Design the small bridge that keeps an adjustable strap and its loose tail on the middle of a padded plastic strip, at the side of a wearer's ribs.

- Under the bridge pass two plies of webbing, each 25 mm wide and 1 mm thick. Both must slide freely when the wearer adjusts the strap.
- The plastic strip is 57 mm wide at this place. The bridge is fixed to it on both sides of the strap and may not reach past its edges.
- The strap's pull runs along its length; the bridge only takes light sideways pushes.
- A padded panel of the vest lies over it and the ribs lie behind it, so nothing hard or sharp is allowed.
- Sweat and rubbing, every shift.
- Needed: 600 a year, two for each suit.

Only light sideways pushes act here, so a strip of cloth will do, and cloth can't hurt the ribs. I take 1000D polyester, 1 mm thick, which resists rubbing and stands up as a low bridge.

Two plies make 2 mm. The bridge is 3 mm high inside, which leaves 1 mm to slide. Its flat top is 31 mm wide, 3 mm more than the strap on each side. Ramps lead down to two feet of about 7 mm for the seams. Laid in place it spans about 55 mm, so both feet stay on the 57 mm strip.

The piece is 57 × 12 mm when flat. The laser cuts it from the sheet and seals the edges, so nothing needs a hem.

CAD program (FreeCAD, mm):

```python
"""Stay keeper. Holds the stay and its tail on the middle of the pad."""

import math
import FreeCAD as App
import Part
from FreeCAD import Vector

HEAVY_CLOTH = 1  # 1000D polyester of the keeper, and each ply of the 25 mm webbing under it
NARROW_W = 25
SLIDE_GAP = 1  # between a strap and the keeper or guide that it slides under
KEEPER_RAMP, KEEPER_FOOT, KEEPER_W, KEEPER_PLAY = 5, 8, 12, 3


def on_arc(centre, radius, angle):
    """A point at an angle from the vertical; a negative radius puts it below the centre."""
    return centre + Vector(radius * math.sin(angle), 0, radius * math.cos(angle))


def flat_piece(points, breadth):
    """A straight piece of the strip, from the corners of its side."""
    return Part.Face(Part.makePolygon(points + points[:1])).extrude(Vector(0, breadth, 0))


def fold_piece(centre, under, over, angle, breadth):
    """A curved piece of the strip, between the radii of its underside and its top."""
    a, b, c = [on_arc(centre, under, angle * k / 2) for k in range(3)]
    d, e, f = [on_arc(centre, over, angle * k / 2) for k in range(3)]
    side = Part.Wire([
        Part.Arc(a, b, c).toShape(),
        Part.LineSegment(c, f).toShape(),
        Part.Arc(f, e, d).toShape(),
        Part.LineSegment(d, a).toShape(),
    ])
    return Part.Face(side).extrude(Vector(0, breadth, 0))


def keeper_form(width, height, breadth, reach):
    """A strip that is tacked down at both ends and bridges a strap."""
    thick = HEAVY_CLOTH
    upper_r, lower_r = 2 * HEAVY_CLOTH, 3 * HEAVY_CLOTH  # of the underside, at the top and the foot of the ramp
    angle = math.atan2(height, KEEPER_RAMP)
    setback = math.tan(angle / 2)
    y = -breadth / 2

    x1 = width / 2 + KEEPER_PLAY - upper_r * setback
    x2 = width / 2 + KEEPER_PLAY + KEEPER_RAMP + lower_r * setback
    upper = Vector(x1, y, -upper_r)
    lower = Vector(x2, y, lower_r - height)

    # The cloth keeps its length along the middle of its thickness
    ramp = math.hypot(KEEPER_RAMP, height) - (upper_r + lower_r) * setback
    folds = angle * (upper_r + thick / 2 + lower_r - thick / 2)
    end = x2 + reach - (x1 + ramp + folds)

    arm = [
        fold_piece(upper, upper_r, upper_r + thick, angle, breadth),
        flat_piece([
            on_arc(upper, upper_r, angle),
            on_arc(lower, -lower_r, angle),
            on_arc(lower, thick - lower_r, angle),
            on_arc(upper, upper_r + thick, angle),
        ], breadth),
        fold_piece(lower, -lower_r, thick - lower_r, angle, breadth),
        Part.makeBox(end - x2, breadth, thick, Vector(x2, y, -height)),
    ]
    other_arm = [piece.mirror(Vector(0, 0, 0), Vector(1, 0, 0)) for piece in arm]
    middle = Part.makeBox(2 * x1, breadth, thick, Vector(-x1, y, 0))
    return middle.multiFuse(arm + other_arm)


width = NARROW_W
height = 2 * HEAVY_CLOTH + SLIDE_GAP
breadth = KEEPER_W

reach = width / 2 + KEEPER_PLAY + KEEPER_RAMP + KEEPER_FOOT

result = keeper_form(width, height, breadth, reach)
Part.show(result)
```
